Design the left hinge fork of a deployment arm's root. Origin: hinge axis at the housing's side face; dimensions run outward, back and up.

- Housing: M5 threads at (back, up) -6, 60; 15, 60; 15, 48. 4 mm dowels at -6, 49 and 4.5, 62.
- Swinging lug: 5.5 to 10.5 mm out, 11 mm radius. It turns 90° to the rear and needs side play. The frame that carries it never comes nearer the axis than 18 mm.
- Shaft: 6 mm, in two bushes 8 mm across and 4 mm long.
- Fixed rope pulley: seated 19 mm out, with four M3 screws and two 4 mm dowels on a 17 mm circle, the dowels fore and aft.
- An M4 earth screw must be reachable from the front.

Worst load: the rope pulls 960 N downward, 28 mm outside the pulley's seat. It works in vacuum, dry. 20 a year.

The rope's overhung pull decides this part. It acts about 31 mm from the middle of the outer ear, so it bends the ear with 960 x 0.031 = 30 N m. On a section 33 mm wide and 5.5 mm thick that is about 180 MPa. I mill the fork from 7075-T6 plate, which has ample strength for that.

The slot is 9 mm wide and leaves the lug 1 mm of play inside and 3 mm outside. The inner ear is 4.5 mm thick, enough for a 4 mm bush. Both ears are reamed in line to 8 mm.

The ears end in a 16.5 mm radius. That surrounds the pulley's screws and stays 1.5 mm clear of the swinging frame. Above 31 mm the fork widens into a solid block, 40 mm deep, for the housing's screws and dowels. The screw heads are sunk 13 mm, so short M5 screws grip only 6 mm of metal. The earth thread is in the block's front.

CAD program (CadQuery, mm):

```python
"""Root fork. The origin is on the hinge axis in the housing's middle: the housing's side face is at x = -69 and outward is -x; y runs back, z up."""

import math
import cadquery as cq

PITCH = {2: 0.4, 3: 0.5, 4: 0.7, 5: 0.8, 6: 1, 8: 1.25, 10: 1}
CLEAR = {2: 2.4, 3: 3.4, 4: 4.5, 5: 5.5, 6: 6.6}
DOWEL = 4
PRESS = 0.02  # an undersize reamer, where a pin is pressed in
LEAD = 0.3  # lead-in of reamed holes
ARCH_X = 15
ARCH_R = 54
ROOT_HALF = ARCH_X + ARCH_R
SIDE_SCREWS = [(-6, 60), (15, 60), (15, 48)]
SIDE_DOWELS = [(-6, 49), (4.5, 62)]
SIDE_GRIP = 6  # under the heads of the side screws
CHEEK_FRONT, CHEEK_BACK, CHEEK_LOW, CHEEK_TOP = -18, 22, 31, 76
FORK_X, FORK_GAP, FORK_R = (-88, -ROOT_HALF), (-82.5, -73.5), 16.5
EARTH_SCREW = (-78, 44)
BUSH_D = 8
HUB_PCD = 17


def polar(r, angle, centre=(0, 0)):
    return centre[0] + r * math.cos(math.radians(angle)), centre[1] + r * math.sin(math.radians(angle))


def tangent(point, r, side):
    """Where a line from point touches the circle r round the origin: side 1 anticlockwise from the point, -1 clockwise."""
    return polar(r, math.degrees(math.atan2(point[1], point[0]) + side * math.acos(r / math.hypot(*point[:2]))))


def from_outside(points):
    """(y, z) points as seen on the outer face, where the local x runs toward -y."""
    return [(-y, z) for y, z in points]


HUB_SCREWS, HUB_DOWELS = (45, 135, 225, 315), (0, 180)
WIDTH = FORK_X[1] - FORK_X[0]
HUB_WALL = FORK_GAP[0] - FORK_X[0]
CORNER_R = 4.5

fork = (
    cq.Workplane("YZ", origin=(FORK_X[0], 0, 0))
    .moveTo(FORK_R, 0)
    .lineTo(FORK_R, CHEEK_LOW - CORNER_R)
    .tangentArcPoint((FORK_R + CORNER_R, CHEEK_LOW), relative=False)
    .lineTo(CHEEK_BACK, CHEEK_LOW)
    .lineTo(CHEEK_BACK, CHEEK_TOP)
    .lineTo(CHEEK_FRONT, CHEEK_TOP)
    .lineTo(CHEEK_FRONT, CHEEK_LOW)
    .lineTo(*tangent((CHEEK_FRONT, CHEEK_LOW), FORK_R, 1))
    .threePointArc((0, -FORK_R), (FORK_R, 0))
    .close()
    .extrude(WIDTH)
)

gap = (
    cq.Workplane("XY")
    .box(FORK_GAP[1] - FORK_GAP[0], 2 * FORK_R + 20, CHEEK_LOW + 20, centered=False)
    .translate((FORK_GAP[0], -FORK_R - 10, -20))
    .edges("|Y and >Z")
    .fillet(4.2)
)
fork = fork.cut(gap)

# side screws and dowels, hinge bush, hub screws and dowels
fork = (
    fork.faces("<X")
    .workplane(origin=(FORK_X[0], 0, 0))
    .pushPoints(from_outside(SIDE_SCREWS))
    .cboreHole(CLEAR[5], 9.5, WIDTH - SIDE_GRIP)
    .pushPoints(from_outside(SIDE_DOWELS))
    .cskHole(DOWEL, DOWEL + 2 * LEAD, 90)
    .pushPoints([(0, 0)])
    .cskHole(BUSH_D, BUSH_D + 2 * LEAD, 90)
    .pushPoints(from_outside([polar(HUB_PCD / 2, a) for a in HUB_SCREWS]))
    .hole(3, HUB_WALL)
    .pushPoints(from_outside([polar(HUB_PCD / 2, a) for a in HUB_DOWELS]))
    .cskHole(DOWEL - PRESS, DOWEL - PRESS + 2 * LEAD, 90, HUB_WALL)
)

# for the spacecraft's bonding strap; a blind thread is drilled two pitches deeper
fork = (
    fork.faces("<Y")
    .workplane(origin=(0, CHEEK_FRONT, 0))
    .pushPoints([EARTH_SCREW])
    .cboreHole(4 - PITCH[4], 4, 7, 7 + 2 * PITCH[4])
)

result = fork
```
